Six blades that strip a seal off a gripper's fingers are carried by this part, each on an M3 screw at 21 mm radius and a 2 mm pin at 16.5 mm. A central rod lifts it 5 mm with up to 393 N at 8 bar, and one jammed blade may take all of that. Heights are from the head's top: the rod, 5.94 mm with two flats 4.94 mm apart, ends at 3.2 mm and takes a countersunk M4 × 12 screw; the part must rest clear of the head. Midway between the blades stand six jaws, 5.92 mm wide and 0.5 mm high, whose pointed noses reach in to a 5.3 mm radius. A 3 mm hole in the head, 9.5 mm deep at 16.5 mm radius under one blade, is there to keep it from turning; 300 a year.

The jaws leave only narrow lanes, so the arms are 3 mm wide and the crotches between them have a 2 mm radius, 0.3 mm clear of the jaw noses. Depth gives the strength: at 5.8 mm, one arm taking 393 N sees 393 × 15 / 16.8 = 350 MPa at its root. That calls for a strong steel, so I take 42CrMo4, nickel-plated. Each arm ends in a 6 mm eye round its M3 thread.

A socket 3 mm deep fits the rod's flats and stops the rod turning while the M4 screw is tightened. It also leaves 0.2 mm under the star.

A separate guide pin would leave almost no wall in a 3 mm arm. I mill a peg in one piece with the star instead, 2.8 mm across and 9 mm long; 3.8 mm of it is still in the hole at full stroke. The blade-pin holes are blind, 3 mm deep, and reamed 2.01 mm to allow for the plating.

The model, in CadQuery:

```python
"""Star. Z = 0 is its underside, which rests 0.2 mm above the head's top."""

import cadquery as cq

JAWS = 6
EDGE, BREAK = 0.3, 0.2  # lead-in chamfer, edge break
ROD_FIT = 6
GUIDE_HOLE = 3
STAR_T, ARM_W, EYE_D, EYE_R, EYE_BLEND, CROTCH_R = 5.8, 3, 6, 21, 3, 2
BLADE_M, BLADE_PIN_R, BLADE_PIN_DEPTH = 3, 16.5, 3  # M3 and 2 H7 for an ejector blade
BLADE_PIN_HOLE = 2.01  # 2 H7 once nickel-plated
STAR_SINK = 8
STAR_HOLE = 4.3
STAR_PILOT = 3
GUIDE_D, GUIDE_L, GUIDE_ROOT = GUIDE_HOLE - 0.2, 9, 0.5  # peg under one arm, in one piece with it: an arm is too thin to seat a pin
SOCKET_W, SOCKET_R = 5, 1.25  # takes the rod's flats, so that the star holds the rod while its screw is tightened to 2 N m


def star_plan():
    return (
        cq.Sketch()
        .parray(EYE_R / 2, 0, 360, JAWS)
        .rect(EYE_R, ARM_W)
        .reset()
        .parray(EYE_R, 0, 360, JAWS)
        .circle(EYE_D / 2)
        .reset()
        .clean()
        .vertices()
        .filter(lambda v: v.Center().Length < EYE_R / 2)
        .fillet(CROTCH_R)
        .reset()
        .vertices()
        .filter(lambda v: EYE_R / 2 < v.Center().Length < EYE_R)
        .fillet(EYE_BLEND)
        .reset()
    )


star = cq.Workplane("XY").placeSketch(star_plan()).extrude(STAR_T).faces(">Z").edges().chamfer(BREAK)
star = (
    star.faces(">Z")
    .workplane(origin=(0, 0, STAR_T))
    .cskHole(STAR_HOLE, STAR_SINK, 90)
    .polarArray(EYE_R, 0, 360, JAWS)
    .cskHole(BLADE_M, BLADE_M + 2 * BREAK, 90)
    .polarArray(BLADE_PIN_R, 0, 360, JAWS)
    .hole(BLADE_PIN_HOLE, BLADE_PIN_DEPTH)
)

socket = cq.Workplane("XY").rect(ROD_FIT, SOCKET_W).extrude(STAR_PILOT).edges("|Z").fillet(SOCKET_R)
star = (
    star.cut(socket)
    .faces("<Z")
    .edges(cq.selectors.BoxSelector((-ROD_FIT / 2 - 0.1, -SOCKET_W / 2 - 0.1, -0.1), (ROD_FIT / 2 + 0.1, SOCKET_W / 2 + 0.1, 0.1)))
    .chamfer(EDGE)
)

# Guide peg, which slides in the head and keeps the arms between the jaws; its root runs out at the arm's flanks
peg = (
    cq.Workplane("XZ", origin=(BLADE_PIN_R, 0, 0))
    .moveTo(0, 0)
    .lineTo(0, -GUIDE_L)
    .lineTo(GUIDE_D / 2 - EDGE, -GUIDE_L)
    .lineTo(GUIDE_D / 2, -GUIDE_L + EDGE)
    .lineTo(GUIDE_D / 2, -GUIDE_ROOT)
    .tangentArcPoint((GUIDE_ROOT, GUIDE_ROOT))
    .close()
    .revolve(360, (0, 0), (0, 1))
)
envelope = cq.Workplane("XY").placeSketch(star_plan()).extrude(STAR_T + GUIDE_L, both=True)

result = star.union(peg).intersect(envelope, clean=True)
```
